Design the lid of a service hatch on a survey boat's deck. It closes an opening of 312 x 74 mm on a soft seal and carries the gear of one motor.

Datum: hatch centre, x aft.
- M4 deck screws: y = -49 at x = ±50 and ±150; y = +49 at x = ±66 and ±162.
- Below: a motor controller, 76 x 36 mm, centred at x = -44, with M4 ears at y = ±25. It runs at 35 A and has no other way to lose its heat.
- Above: a cable hood centred at x = -130, held from below by 2.9 mm screws at x = -114, y = ±15. An 11 mm power lead dives through at a slant beneath it.
- A vent neck 40 mm across at x = 124, and the M4 screw of its cap's tether at x = 58.

The starboard hatch mirrors the port one. Wet, sunny, IP65. Forty a year.

Heat settles the material. The controller lies flat against the plate, so the plate has to conduct: aluminium 5052-H32, 2 mm, laser cut and anodised. A plastic lid would keep the heat in.

The outline is 350 x 118 mm with 12 mm corners. That puts 10 mm of plate outside the screw rows and leaves a sealing band round the opening.

Everything besides the deck screws lies on the long centre line or in pairs across it. The flat plate can therefore be turned over to make the starboard hatch, and one blank serves both.

The controller hangs on flush clinch studs pressed into 4 mm holes, so no loose screw passes through there. The lead's way is a slot of 36 x 13 mm, because an 11 mm cable crossing at a slant needs length more than width. The vent hole is 40.4 mm for a 40 mm neck. The edges of the outline and the cable slot are broken before anodising, since hands and leads meet them.

The model, in CadQuery:

```python
"""Hatch plate. The starboard one is the same plate turned over."""

import cadquery as cq

SHEET = 2
M3_CLEAR = 3.4
M4_CLEAR = 4.5
HATCH_SIZE = (350, 118)
HATCH_R = 12
HATCH_HOLES = [(x, -49) for x in (-150, -50, 50, 150)] + [(x, 49) for x in (-162, -66, 66, 162)]
VENT_X, VENT_HOLE, TETHER_X = 124, 40, 58
HOOD_X = -130
HOOD_SCREWS = [(16, -15), (16, 15)]
HOOD_SLOT = (36, 13)
CONTROLLER_X = -44
CONTROLLER_EAR_Y = 25
SIDES = (-1, 1)  # port, starboard

CONTROLLER_STUDS = [(CONTROLLER_X, s * CONTROLLER_EAR_Y) for s in SIDES]

plate = (
    cq.Workplane("XY")
    .rect(*HATCH_SIZE)
    .extrude(SHEET)
    .edges("|Z")
    .fillet(HATCH_R)
    .faces(">Z")
    .workplane()
    .pushPoints([(HOOD_X + 3, 0)])
    .slot2D(*HOOD_SLOT)
    .cutThruAll()  # way of the power cable
    .pushPoints([*HATCH_HOLES, (TETHER_X, 0)])
    .hole(M4_CLEAR)
    .pushPoints([(HOOD_X + x, y) for x, y in HOOD_SCREWS])
    .hole(M3_CLEAR)
    .pushPoints([(VENT_X, 0)])
    .hole(VENT_HOLE + 0.4)
    .pushPoints(CONTROLLER_STUDS)
    .hole(4)  # flush clinch studs M4
)

result = plate
```
